- The plain, hinge-side wall of a floor-standing switchgear cabinet, 600 wide and 320 deep.
- Datums: the cabinet's front plane and this wall's outer face.
- Between the floor sheet and the roof sheet it has 1,118 of height.
- The door sinks into the front. Its opening starts 40 in from the outer face. A foam strip 13 wide needs a flat seat 34.2 behind the front plane, reaching up to 15 into the opening.
- A removable back panel with a gasket bears 316 behind the front plane. It is fixed 20 in from the outer face, at five points 265 apart, the middle one at half this wall's height.
- A lifting eye above pulls with up to 1.4 kN.
- Dusty, damp hall. 40 a year.

The wall, the door frame and the back's seat could be three welded strips, but heat would warp the seal faces. I fold them from one 2 mm DC01 sheet with four bends.

From the front, a lip 15 wide stands in the opening and carries the foam. A return brings it forward to the front plane, a 40 mm stile follows, then the full side, and a 40 mm flange turns in at the back. The stile's channel shape keeps the long edge straight where the door seals. The eye's 1.4 kN is nothing to a sheet this wide.

Five 8.65 mm holes in the back flange take M6 clinch nuts, since 2 mm is too thin to thread for a panel that comes off often. At 40 a year, laser and press brake suit it with ordinary tools.

The model, in FreeCAD:

```python
"""Cabinet side. Drawn on the right; it is turned over to make the left.

x = 0 is the cabinet's middle, so the outer face lies on x = 300; y = 0 is the front plane, and z = 0 is half the wall's height.
"""

import math

import FreeCAD as App
import Part
from FreeCAD import Vector

SHEET = 2
CAB_W, CAB_D, CAB_H, CAB_FLOOR = 600, 320, 1180, 60
STILE = 40
LIP = 15
CAB_SIDE_H = CAB_H - SHEET - CAB_FLOOR
OPENING_W = CAB_W - 2 * STILE
DOOR_D = 30
DOOR_SEAL_T = 6
DOOR_SEAL_SQUEEZE = 0.3
REBATE = DOOR_D + DOOR_SEAL_T * (1 - DOOR_SEAL_SQUEEZE)
BACK_SCREWS_X, BACK_SCREWS_Z = (CAB_W - STILE) / 2, [(k - 2) * 265 for k in range(5)]
GASKET_GAP = 2
GASKET_SEAT = CAB_D - SHEET - GASKET_GAP
CLINCH_HOLE = {5: 6.35, 6: 8.65}


def outline(corners):
    """Face inside a closed line of (point, radius) corners; radius 0 leaves a corner sharp."""
    points = [p for p, r in corners]
    bends = []
    for (p, r), before, after in zip(corners, points[-1:] + points[:-1], points[1:] + points[:1]):
        a, b = (p - before).normalize(), (after - p).normalize()
        if r:
            half = a.getAngle(b) / 2
            trim = r * math.tan(half)
            middle = p + (b - a).normalize() * (r / math.cos(half) - r)
            bends.append((p - a * trim, middle, p + b * trim))
        else:
            bends.append((p, None, p))
    edges = []
    for previous, (start, middle, end) in zip(bends[-1:] + bends[:-1], bends):
        edges.append(Part.LineSegment(previous[2], start).toShape())
        if middle is not None:
            edges.append(Part.Arc(start, middle, end).toShape())
    return Part.Face(Part.Wire(edges))


def folded(points, t, radius=None):
    """Section of a sheet that is folded along this middle line; the inner radius is t unless given."""
    line = [Vector(x, y, 0) for x, y in points]
    ways = [(b - a).normalize() for a, b in zip(line, line[1:])]
    left, right = [], []
    for p, a, b in zip(line, ways[:1] + ways, ways + ways[-1:]):
        out = Vector(-a.y - b.y, a.x + b.x, 0) * (t / 2 / (1 + a.dot(b)))
        turn = a.cross(b).z
        r_left = r_right = 0
        if abs(turn) > 1e-9:
            r_left = (radius or t) + t * (turn < 0)
            r_right = (radius or t) + t * (turn > 0)
        left.append((p + out, r_left))
        right.append((p - out, r_right))
    return outline(right + left[::-1])


mid = SHEET / 2
inner, outer, lip, back = OPENING_W / 2 + mid, CAB_W / 2 - mid, REBATE + mid, GASKET_SEAT - mid
section = folded([(OPENING_W / 2 - LIP, lip), (inner, lip), (inner, mid), (outer, mid), (outer, back), (OPENING_W / 2, back)], SHEET)
section.translate(Vector(0, 0, -CAB_SIDE_H / 2))
side = section.extrude(Vector(0, 0, CAB_SIDE_H))
holes = [
    Part.makeCylinder(CLINCH_HOLE[6] / 2, SHEET, Vector(BACK_SCREWS_X, GASKET_SEAT - SHEET, z), Vector(0, 1, 0))
    for z in BACK_SCREWS_Z
]  # clinch nuts M6
side = side.cut(holes)

result = side
Part.show(result)
```
